This gripper jaw travels 3 mm along x in a greased channel 26 mm long and 9 high; its twin, turned half round, fills the other side of the midplane y = 0. With heights from the channel's underside and x from mid stroke, it meets 1.5 mm crossed rollers centred at y 5.1, heights 3 and 7 (wall at y 5.3, flaring below height 1); four 1.5 mm upright needles on the midplane at x ±5.63 and ±7.17; a rack 7.58 long, back at y 3.135, heights 3.9 to 8.8, driven by a pinion 3.87 mm over its teeth, which stands on x 0, y 0 from height 4.6 up; a stop pin (7.6, 2.8) and a setting pin (−7.6, 2.8), both 1.5 mm; and 0.5 mm end plates with M2 screws at y 3.2, height 5. The finger, centred on y = 0, seats at x 7 with an M4 screw at height −4.2 and two 1.5 mm pins 3 across and 2 along from it, diagonally; it brings 20 N along x, 30 mm below the screw, or 50 N, 30 mm to its side; 1,000 a year.

The finger sits on the midplane, but the slide may fill only one side of it. The tab, 4 × 10 mm, therefore reaches under the twin and hangs from a neck of 4 × 4.9 mm. Bending there is 20 N × 33.8 mm / 13.1 mm³ = 52 MPa, and the 50 N twist it with 50 N × 32.6 mm / 17.2 mm³ = 95 MPa, before the notch effect of the 0.5 mm roots.

Slide and tab are milled in one piece from 16MnCr5. Slide and neck are case-hardened and the races ground; threads and rack pocket stay soft.

- The slide is 22 mm long, so it stays inside the channel at both ends of travel.
- Two 90° grooves take the rollers, with cone-shaped mouths to lead them in.
- The rack's pocket is 7.6 mm long, and its ends take the thrust.
- A slot 4.5 mm long over the 1.5 mm stop pin gives the 3 mm of travel.
- Seats 0.5 mm deep across both ends keep the end plates from turning.

CAD program (build123d, mm):

```python
"""Jaw. The rear slide with its tab at +x; the front jaw is the same piece turned half round."""

from math import radians, sqrt, tan
from typing import NamedTuple
from build123d import *

PITCH = {1.6: 0.35, 2: 0.4, 2.5: 0.45, 3: 0.5, 4: 0.7}
DRILL_POINT = 140
LEAD_IN = 0.3
HOLE_EDGE = 0.15
BODY_D = 18
TAB_H = 8.2
GUIDE_H = 14
STROKE, MID_GAP, BACKLASH = 3, 14, 0.03


class Gear(NamedTuple):
    module: float
    teeth: int
    pressure_angle: float
    shift: float = 0
    backlash: float = BACKLASH

    @property
    def pitch_r(self):
        return self.module * self.teeth / 2

    @property
    def tip_r(self):
        return self.pitch_r + self.module * (1 + self.shift)

    @property
    def root_r(self):
        return self.tip_r - 2.25 * self.module


class Tapped(NamedTuple):
    d: float
    thread: float
    drill: float

    @property
    def core(self):
        return round(self.d - PITCH[self.d], 2)


MODULE = 0.3
PRESSURE_ANGLE = 20
OUTPUT_PINION = Gear(MODULE, 10, PRESSURE_ANGLE, 0.45, 0)
BOND = 0.02
RACE_Y, RACE_ZS, ROLLER_D = 5.1, (3, 7), 1.5
STOP_X = 7.6
STOP_Y = 2.8
STOP_D = 1.5
STOP_PINS = [(STOP_X, STOP_Y), (-STOP_X, -STOP_Y)]
TIMING_HOLES, TIMING_D, TIMING_DEPTH = [(-x, y) for x, y in STOP_PINS], 1.5, 1.3
SLIDE_L, SLIDE_H, SLIDE_IN, SLIDE_OUT = 22, 8.8, 0.1, 4.9
LIP_W, LIP_LAND = 0.8, 0.3
TAB_T, TAB_W, TAB_DROP, TAB_EDGE, TAB_NECK, TAB_ROOT_R = 4, 10, 0.4, 0.5, TAB_H - 7.5, 0.5
TAB_X = (MID_GAP + TAB_T) / 2
FINGER_THREAD, FINGER_Z, FINGER_PIN_D = 4, 4 - TAB_H, 1.5  # finger face: M4 and 2 x 1.5 H7
FINGER_PINS = [(-3, FINGER_Z + 2), (3, FINGER_Z - 2)]
END_Y = 3.2
END_Z = 5
END_HOLE = Tapped(2, 3.7, 4.5)
STOP_SLOT_W, STOP_SLOT_DEPTH = 1.7, 1.3
END_PLATE_T = 0.5
END_SEAT_Z, END_SEAT_H = 0.8, 7.6  # a slot across each end of the slide keeps the plate from turning
RACE_L = SLIDE_L - 2 * END_PLATE_T
RACE_MOUTH_R = SLIDE_OUT - RACE_Y + (ROLLER_D / 2 + LEAD_IN) * sqrt(2)
RACK_ROOM = 7.6
RACK_Z = 3.9
RACK_T = 1.8
RACK_R = 1.1
RACK_LINE = OUTPUT_PINION.pitch_r + OUTPUT_PINION.shift * OUTPUT_PINION.module
RACK_TIP = RACK_LINE - OUTPUT_PINION.module
RACK_BACK = RACK_TIP + RACK_T
NEEDLE_D = 1.5
NEEDLE_FLOOR = 1
NEEDLE_RACE_Y = NEEDLE_D / 2


def front_face(y=-BODY_D / 2):
    """A plane that looks toward -y; its coordinates are x and z."""
    return Plane.XZ.offset(-y)


def end_face(x):
    """A plane that looks outward at either end; at +x its coordinates are y and z, at -x they are -y and z."""
    side = 1 if x > 0 else -1
    return Plane((x, 0, 0), x_dir=(0, side, 0), z_dir=(side, 0, 0))


def tapped_hole(hole):
    """The room of a blind tapped hole under z = 0: countersink, thread, core and drill point."""
    r, core = hole.d / 2, hole.core / 2
    point = core / tan(radians(DRILL_POINT / 2))
    with BuildPart() as room:
        with BuildSketch(Plane.XZ):
            Polygon((0, 0), (0, -hole.drill - point), (core, -hole.drill), (core, -hole.thread),
                    (r, -hole.thread), (r, -HOLE_EDGE), (r + HOLE_EDGE, 0), align=None)
        revolve(axis=Axis.Z)
    return room.part


def blind_hole(d, depth):
    """The room of a drilled hole under z = 0, with its countersink and drill point."""
    r = d / 2
    with BuildPart() as room:
        with BuildSketch(Plane.XZ):
            Polygon((0, 0), (0, -depth - r / tan(radians(DRILL_POINT / 2))), (r, -depth), (r, -HOLE_EDGE), (r + HOLE_EDGE, 0), align=None)
        revolve(axis=Axis.Z)
    return room.part


def race_section(sides=(-1, 1)):
    """The square ways of the crossed rollers, in y and z."""
    with BuildSketch() as races:
        with Locations([(side * RACE_Y, z) for side in sides for z in RACE_ZS]):
            Rectangle(ROLLER_D, ROLLER_D, rotation=45)
    return races.sketch


def rack_outline(length=RACK_ROOM - BOND, top=SLIDE_H):
    """The rack as seen from the pinion, in x and z."""
    with BuildSketch() as outline:
        with Locations((0, RACK_Z)):
            Rectangle(length, top - RACK_Z, align=(Align.CENTER, Align.MIN))
        fillet(outline.vertices().group_by(Axis.Y)[0], RACK_R)
    return outline.sketch


def rack_pocket():
    """Open at the slide's top."""
    return rack_outline(RACK_ROOM, SLIDE_H + 2 * RACK_R)


with BuildPart() as jaw:
    # Tab; half of it reaches under the other slide
    with BuildSketch(Plane.XY.offset(-TAB_H)) as tab:
        with Locations((TAB_X, 0)):
            Rectangle(TAB_T, TAB_W)
        chamfer(tab.vertices(), TAB_EDGE)
    extrude(amount=TAB_H - TAB_NECK)
    chamfer(jaw.edges().group_by(Axis.Z)[0], TAB_EDGE)
    with BuildSketch(Plane.XY.offset(-TAB_NECK)):
        with Locations((TAB_X, 0)):
            Rectangle(TAB_T, TAB_W)
    extrude(amount=TAB_NECK)
    # Slide with its dust lip and two races
    with BuildSketch(Plane.YZ):
        Polygon((-TAB_W / 2, 0), (SLIDE_OUT + LIP_W, 0), (SLIDE_OUT + LIP_W, LIP_LAND), (SLIDE_OUT, LIP_LAND + LIP_W),
                (SLIDE_OUT, SLIDE_H), (-TAB_W / 2, SLIDE_H), align=None)
        add(race_section([1]), mode=Mode.SUBTRACT)
    extrude(amount=SLIDE_L / 2, both=True)
    fillet([jaw.edges().sort_by_distance(root)[0] for root in ((MID_GAP / 2, END_Y, 0), (TAB_X, TAB_W / 2, 0))], TAB_ROOT_R)
    # Room for the other slide; its round corner is the third root of the tab's neck
    with BuildSketch(Plane.YZ):
        with Locations((SLIDE_IN, -TAB_DROP)):
            RectangleRounded(TAB_W, GUIDE_H, TAB_ROOT_R, align=(Align.MAX, Align.MIN))
    extrude(amount=SLIDE_L, both=True, mode=Mode.SUBTRACT)
    # Seats of the end plates
    with BuildSketch(Plane.XY.offset(END_SEAT_Z)):
        with GridLocations(SLIDE_L, 0, 2, 1):
            Rectangle(2 * END_PLATE_T, BODY_D)
    extrude(amount=END_SEAT_H, mode=Mode.SUBTRACT)
    # Lead-in at both ends of each race
    with Locations(front_face(SLIDE_OUT)):
        with Locations([(0, z) for z in RACE_ZS]), PolarLocations(RACE_L / 2, 2):
            Cone(RACE_MOUTH_R, 0, RACE_MOUTH_R, align=(Align.CENTER, Align.CENTER, Align.MIN), mode=Mode.SUBTRACT)
    # Needle race and pocket for the rack
    with BuildSketch(front_face(NEEDLE_RACE_Y)):
        with Locations((0, NEEDLE_FLOOR)):
            Rectangle(SLIDE_L, SLIDE_H, align=(Align.CENTER, Align.MIN))
    extrude(amount=NEEDLE_RACE_Y, mode=Mode.SUBTRACT)
    extrude(front_face(RACK_BACK) * rack_pocket(), RACK_BACK, mode=Mode.SUBTRACT)
    # Hole for the setting pin and slot for the stop pin
    with Locations((*TIMING_HOLES[0], SLIDE_H)):
        add(blind_hole(TIMING_D, TIMING_DEPTH), mode=Mode.SUBTRACT)
    with BuildSketch(Plane.XY.offset(SLIDE_H)):
        with Locations((STOP_X, STOP_Y)):
            SlotOverall(STROKE + STOP_D, STOP_SLOT_W)
    extrude(amount=-STOP_SLOT_DEPTH, mode=Mode.SUBTRACT)
    for side in (-1, 1):
        with Locations(end_face(side * RACE_L / 2)):
            with Locations((side * END_Y, END_Z)):
                add(tapped_hole(END_HOLE), mode=Mode.SUBTRACT)
    with Locations(end_face(TAB_X + TAB_T / 2)):
        with Locations((0, FINGER_Z)):
            CounterSinkHole(FINGER_THREAD / 2, FINGER_THREAD / 2 + HOLE_EDGE, TAB_T, 90)
        with Locations(FINGER_PINS):
            CounterSinkHole(FINGER_PIN_D / 2, FINGER_PIN_D / 2 + HOLE_EDGE, TAB_T, 90)

result = jaw.part
```
